This is the back wall of an equipment rack under a firefighting drone. The opening is 458 mm wide and 244 mm high. From the middle of its lower edge, M4 threads lie at 45 and 190 mm to either side, at heights of 13 and 231 mm, in the flanges of the rack's floor and deck. The deck and all it carries weigh under 10 kg and rest on the rack's four walls. Two 120 mm fans inside draw cooling air from this end, each through 87 cm² of open area, and the wall must not throttle them. The units inside are sealed, so spray may enter. One is needed per drone, 60 a year, and it comes off for service.

The wall has two jobs that compete: letting air in and holding the deck up. Six upright slots of 44 × 150 mm give 6 × 62 = 373 cm² of opening, twice what both fans have. The 26 mm strips between them stand upright and carry the load down. Each screw is in line with a slot, so the solid bands above and below the slots, 47 and 43 mm high, lead its load sideways to the strips. Even if all 10 kg hung on this wall's four upper screws, 25 N each, that would bend the bands with less than 2 MPa.

A flat 1.2 mm sheet of 5052 is enough for a share of 10 kg, and the rack's flanges stiffen its upper and lower edges. The sheet is 240 mm high, which leaves 2 mm free at top and bottom.

Eight 4.5 mm holes take the M4 screws with some play. Laser cutting makes outline, slots and holes in one pass, and the rounded slot ends leave no sharp corners to crack. Powder coat protects it from the spray.

The model, in CadQuery:

```python
"""Rear panel, drawn lying flat: y is the height above the opening's lower edge, z the thickness."""

import math
import cadquery as cq

ARM_Z = 720
CLEAR = {3: 3.4, 4: 4.5, 5: 5.5, 6: 6.6, 8: 9}  # clearance holes


def grid(xs, ys):
    return [(x, y) for x in xs for y in ys]


def both(v):
    return -v, v


BEAM_H = 60
BEAM_UNDER = ARM_Z - BEAM_H / 2
LEG_LEAN = 14
LEG_H = 663
LEG_RISE = 91
LEG_DROP = 35
SKID_Z = BEAM_UNDER - LEG_DROP - LEG_H * math.cos(math.radians(LEG_LEAN))
CLAMP_H = 16
BEARER = 30
RISE_Z = SKID_Z + LEG_RISE * math.cos(math.radians(LEG_LEAN))
PANEL_T = 1.2
RACK_Y = 229
DECK_Z = 390
TRAY_Z = RISE_Z + CLAMP_H + BEARER
RACK_H = DECK_Z - TRAY_Z
PANEL_INSET = 13
END_SCREWS = (*both(190), *both(45))
SLOT_W = 44
SLOT_H = 150
SLOT_Z = 105

length = 2 * RACK_Y
screws = END_SCREWS
openings = [(y, SLOT_Z + 15) for y in range(-175, 176, 70)]

slots = (
    cq.Workplane("XY")
    .pushPoints(openings)
    .rect(SLOT_W, SLOT_H)
    .extrude(PANEL_T)
    .edges("|Z")
    .fillet(SLOT_W / 2 - 1)
)

sheet = (
    cq.Workplane("XY")
    .center(0, RACK_H / 2)
    .rect(length, RACK_H - 4)
    .extrude(PANEL_T)
    .edges("|Z")
    .fillet(5)
    .cut(slots)
    .faces(">Z")
    .workplane(origin=(0, 0, PANEL_T))
    .pushPoints(grid(screws, (PANEL_INSET, RACK_H - PANEL_INSET)))
    .hole(CLEAR[4])
)

result = sheet
```
